Between a robot's shoulder and elbow castings there is a gap of 290 mm, and this piece fills it. Both castings offer the same seat: a face Ø128, a bore Ø92 and 4.5 mm deep, sixteen M5 threads 10 mm deep on Ø112, and a Ø4 dowel midway between two threads. The threads of the two seats lie in line; seen from either end, the near dowel stands 22.5° anticlockwise of the far one. The two ends must not be twisted against each other, since the dowels set the arm's angle. A bundle of leads about 30 mm thick runs up the inside. The shoulder drive can put 612 N m of bending into the lower end, and the piece swings with the arm, so its weight counts. The screws have to be reached from outside. Indoors; 300 a year.

Bending wants a wide, thin tube, and the screws want a narrow neck behind each flange. A cored sand casting in A356 gives both in one piece; a plain tube would need two flanges welded on and trued afterwards.

The neck is Ø95 with a 6.5 mm wall. At 612 N m that is 612,000 / 37,400 mm³ = 16 MPa, so stiffness and the foundry set the wall. The M5 heads clear the turned collar beside the neck by about 3.5 mm, and an L key reaches them. Each screw sees at most 2 × 612 / (16 × 0.056) = 1.4 kN.

The middle swells to Ø112, with eight shallow flutes; under them the wall is about 4.8 mm. Flanges are 8 mm thick, so an M5 × 16 screw has 8 mm in the thread. Spigots and faces are turned with the tailstock in, then, in one clamping, the screw holes of both ends are drilled and their dowel holes reamed to Ø4.02, which keeps the ends true to each other.

The part in FreeCAD (millimetres):

```python
"""Upper tube."""

import math

import FreeCAD as App
import Part
from FreeCAD import Vector

PLAY = 0.04  # off the diameter of a spigot in an H7 bore
LEAD = 0.6  # lead-in chamfer
EDGE_BREAK = 0.5  # on the castings' cut edges that a hand meets
CLEAR = {5: 5.5}
DOWEL = 4
DOWEL_SLIP = 0.02
X, Z = Vector(1, 0, 0), Vector(0, 0, 1)


def polar(radius, angle):
    return radius * math.cos(math.radians(angle)), radius * math.sin(math.radians(angle))


def circle(d, count, start=0):
    return [polar(d / 2, start + 360 * k / count) for k in range(count)]


def broken(points):
    """A profile of (r, z) points; a third number chamfers that corner."""
    out = []
    for before, p, after in zip(points[-1:] + points[:-1], points, points[1:] + points[:1]):
        if len(p) == 2:
            out.append(p)
            continue
        for q in (before, after):
            f = p[2] / math.dist(p[:2], q[:2])
            out.append((p[0] + (q[0] - p[0]) * f, p[1] + (q[1] - p[1]) * f))
    return out


def polyline(points):
    return Part.makePolygon([Vector(r, 0, z) for r, z in points]).Edges


def turn(edges):
    """Revolves a closed (r, z) profile about z."""
    return Part.Face(Part.Wire(edges)).revolve(Vector(0, 0, 0), Z, 360)


LENGTH, FLANGE_D, FLANGE = 290, 128, 8
NECK, BELLY, WALL = 95, 112, 6.5
SPIGOT, SPIGOT_LENGTH = 92, 4
CIRCLE, COUNT = 112, 16
FLUTE_LENGTH, FLUTE_DEPTH, FLUTE_R = 184, 2.6, 33
FLUTES, COLLAR = 8, (0.8, 4, 2)  # the collar is where the tool that faces a flange's back ends: its height, length and run-out
FLUTE_START = 180 / FLUTES  # the mould parts between two flutes


def tube_radius(z):
    return BELLY / 2 - (BELLY - NECK) / 2 * (z / (LENGTH / 2 - FLANGE)) ** 2


def tube_barrel():
    reach = LENGTH / 2 - FLANGE + 2
    r = tube_radius(reach)
    side = Part.Arc(Vector(r, 0, -reach), Vector(BELLY / 2, 0, 0), Vector(r, 0, reach)).toShape()
    barrel = turn([side] + polyline([(r, reach), (0, reach), (0, -reach), (r, -reach)]))

    away, half = BELLY / 2 + FLUTE_R - FLUTE_DEPTH, FLUTE_LENGTH / 2
    heights = [half * k / 10 for k in range(-11, 12)]
    # a shallow spindle that runs out at both ends
    points = [(away - tube_radius(z) + FLUTE_DEPTH * (1 - (z / half) ** 6), z) for z in heights]
    rim = Part.BSplineCurve()
    rim.interpolate([Vector(r, 0, z) for r, z in points])
    flute = turn([rim.toShape()] + polyline([points[-1], (0, heights[-1]), (0, heights[0]), points[0]]))
    flute.translate(Vector(away, 0, 0))
    return barrel.cut([flute.rotated(Vector(0, 0, 0), Z, FLUTE_START + 360 * k / FLUTES) for k in range(FLUTES)])


def tube_room():
    mouth, end, reach = NECK / 2 - WALL, LENGTH / 2 + 40, LENGTH / 2 - FLANGE
    side = Part.Arc(Vector(mouth, 0, -reach), Vector(BELLY / 2 - WALL - 1, 0, 0), Vector(mouth, 0, reach)).toShape()
    return turn([side] + polyline([(mouth, reach), (mouth, end), (0, end), (0, -end), (mouth, -end), (mouth, -reach)]))


def collar_profile():
    end = -FLANGE - COLLAR[1]
    return [(NECK / 2 + COLLAR[0], -FLANGE), (NECK / 2 + COLLAR[0], end), (NECK / 2, end - COLLAR[2]), (0, end - COLLAR[2])]


def tube_end_profile():
    """Flange and spigot, from the flange's joint face."""
    return [(0, SPIGOT_LENGTH), (SPIGOT / 2 - PLAY / 2, SPIGOT_LENGTH, LEAD), (SPIGOT / 2 - PLAY / 2, 0),
            (FLANGE_D / 2, 0, 0.3), (FLANGE_D / 2, -FLANGE, EDGE_BREAK), *collar_profile()]


def tube_end():
    profile = broken(tube_end_profile())
    end = turn(polyline(profile + profile[:1]))
    drills = [(x, y, CLEAR[5]) for x, y in circle(CIRCLE, COUNT)]
    drills.append((*polar(CIRCLE / 2, 180 / COUNT), DOWEL + DOWEL_SLIP))
    return end.cut([Part.makeCylinder(d / 2, FLANGE + 1, Vector(x, y, -FLANGE - 0.5)) for x, y, d in drills])


across = App.Rotation(Z, FLUTE_START)
top = App.Placement(Vector(0, 0, LENGTH / 2), across)
bottom = App.Placement(Vector(0, 0, -LENGTH / 2), across * App.Rotation(X, 180))

end = tube_end()
piece = tube_barrel().multiFuse([end.transformed(place.toMatrix()) for place in (top, bottom)])
piece = piece.removeSplitter().cut(tube_room())

result = piece
Part.show(result)
```
